Background: a gas-charged hydraulic cylinder helps a robot's shoulder carry its arm. This piece links the piston to the eye that pulls on the arm.

Requirements, measured from the piston's pressurised face towards the eye:
- The piston has a 32 mm recess 4 mm deep for an O-ring, a 28 mm bore down to 8 mm, and an M24 thread from there to 40 mm behind the face.
- The eye's end face lies at 390 mm and has an M24 thread 42 mm deep.
- Between them it runs through a bush, a seal and a wiper, all for 32 mm.
- It is always in tension, from 17 to 25.5 kN.
- It strokes 236 mm, up to four times a minute, 16 hours a day.
- Oil at 220 bar on one side of the seal, wood dust on the other.
- 300 a year.

Seal life and fatigue decide this piece. It is 42CrMo4 bar, with both ends turned; the 32 mm length is ground and hard-chromed, so that dust doesn't score it and the seal runs on a smooth face.

Both ends carry M24 threads with a 19.6 mm undercut, so the threads run out cleanly. That is the weakest section: 25.5 kN over 302 mm² is 84 MPa. As the pull never drops below 17 kN, the stress swings by only about 14 MPa to each side of its mean. But sharp corners in the undercuts, at the shoulder and at the thread, would make the swing there several times higher. So all four corners have a 1.6 mm radius, which holds it to about twice, 28 MPa; the usual countersink at the mouths of the piston's and the eye's threads clears the radii at the shoulders.

At the piston end a 28 mm step, 8 mm long, centres the piston and is the floor that the O-ring seals on. The step's end gives the piston a face to tighten against. The shoulder behind it keeps the O-ring in place. At the other end a flat shoulder at 390 mm meets the eye. Chamfers lead into the chromed length at both ends.

The model, in build123d:

```python
"""Piston rod."""

from build123d import *

Z = Vector(0, 0, 1)


def point(frame, *p):
    return (frame * Pos(Vector(*p))).position


def heading(frame, way):
    return point(frame, way) - frame.position


ROD_LENGTH = 480
ROD_STEP = (28, -8)
EYE_SHANK = 90
ROD_SHOULDER = ROD_LENGTH - EYE_SHANK
ROD_NECK, ROD_NECK_L, ROD_NECK_R = 19.6, 7.5, 1.6  # the threads' undercuts, DIN 76; the radius in their corners is for fatigue
PISTON_ROD = [
    (0, -38), (10, -38), (12, -36), (12, ROD_STEP[1] - ROD_NECK_L),
    (ROD_NECK / 2, ROD_STEP[1] - ROD_NECK_L, ROD_NECK_R), (ROD_NECK / 2, ROD_STEP[1], ROD_NECK_R), (13.6, ROD_STEP[1]),
    (ROD_STEP[0] / 2, ROD_STEP[1] + 1), (ROD_STEP[0] / 2, 0), (15, 0), (16, 2), (16, ROD_SHOULDER - 3), (15, ROD_SHOULDER), (ROD_NECK / 2, ROD_SHOULDER, ROD_NECK_R),
    (ROD_NECK / 2, ROD_SHOULDER + ROD_NECK_L, ROD_NECK_R), (12, ROD_SHOULDER + ROD_NECK_L), (12, ROD_SHOULDER + 33), (10, ROD_SHOULDER + 35), (0, ROD_SHOULDER + 35),
]  # fmt: skip


def outline(corners):
    """A sketch through corners (u, v), rounded where a corner has a third number."""
    with BuildSketch() as sketch:
        Polygon(*[c[:2] for c in corners], align=None)
        for u, v, radius in (c for c in corners if len(c) > 2):
            fillet(sketch.vertices().sort_by_distance((u, v, 0))[0], radius)
    return sketch.sketch


def turned(profile, at=Location(), mode=Mode.ADD):
    """Revolves a half section (radius, z) about the z axis of at."""
    revolve(at * (Plane.XZ * outline(profile)), Axis(at.position, heading(at, Z)), mode=mode)


profile = PISTON_ROD

with BuildPart() as piece:
    turned(profile)

result = piece.part
```
